This small piece holds one end of an acrylic window inside a machine hood. Take the axis of an M5 stud as the datum.

The stud stands 10 mm high on a plate 16 mm wide toward the pane, 28 mm long and 1.2 mm thick, welded to the hood's sheet. The pane is 5 mm thick, lies on the same sheet, and its edge is 17 mm from the stud. A serrated nut with an 11.8 mm flange goes on the stud. On the far side a wall stands 19 mm from the axis.

The pane must be free to grow 2 mm toward the stud. When the hood is slammed, the 2.2 kg pane at five times its weight pulls with 27 N on each of four such pieces. They are in sight when the hood is open and get wiped with cleaner. We build 600 a year.

A Z-shaped strip does the job: a foot on the stud's plate, a rise, and a tongue over the pane. I cut it from 1 mm stainless 304, which needs no paint that cleaner could attack, and give it two bends of 1 mm inside radius.

The foot is 18 x 30 mm, so it covers the stud's plate, with a 5.5 mm hole. The tongue's underside is 5 mm above the sheet, level with the pane. Its tip is 27 mm from the stud, which gives 10 mm of hold. The rise starts 15 mm from the stud and leaves the pane its 2 mm.

If the pull acts at the very tip, the lever to the nut's flange is 21 mm. The stress is 27 x 21 / (30 x 1² / 6) = 113 N/mm², about half of what 304 stands before it yields.

The part in CadQuery (millimetres):

```python
"""Pane clip."""

import math
import cadquery as cq

PANE_LAP = 12
PANE_T = 5
CLIP_JOG = 6
CLIP_FOOT = 18
CLIP_T = 1
CLIP_L = 30
STUD_PLATE_T = 1.2
M5_CLEAR = 5.5

heel, knee = CLIP_FOOT / 2, -CLIP_FOOT / 2 - CLIP_JOG
miter = CLIP_T * math.tan(math.atan2(PANE_T - STUD_PLATE_T, CLIP_JOG) / 2)

near = [(knee - PANE_LAP, PANE_T), (knee, PANE_T), (-heel, STUD_PLATE_T), (heel, STUD_PLATE_T)]
far = [
    (knee - PANE_LAP, PANE_T + CLIP_T),
    (knee + miter, PANE_T + CLIP_T),
    (-heel + miter, STUD_PLATE_T + CLIP_T),
    (heel, STUD_PLATE_T + CLIP_T),
]


def bend_edge(corner):
    return cq.selectors.NearestToPointSelector((corner[0], 0, corner[1]))


# Bends have an inside radius of one thickness.
result = (
    cq.Workplane("XZ")
    .polyline(near + far[::-1])
    .close()
    .extrude(CLIP_L / 2, both=True)
    .edges("|Y")
    .edges(bend_edge(near[1]) + bend_edge(far[2]))
    .fillet(CLIP_T)
    .edges("|Y")
    .edges(bend_edge(far[1]) + bend_edge(near[2]))
    .fillet(2 * CLIP_T)
    .cut(cq.Workplane("XY").circle(M5_CLEAR / 2).extrude(PANE_T))
)
```
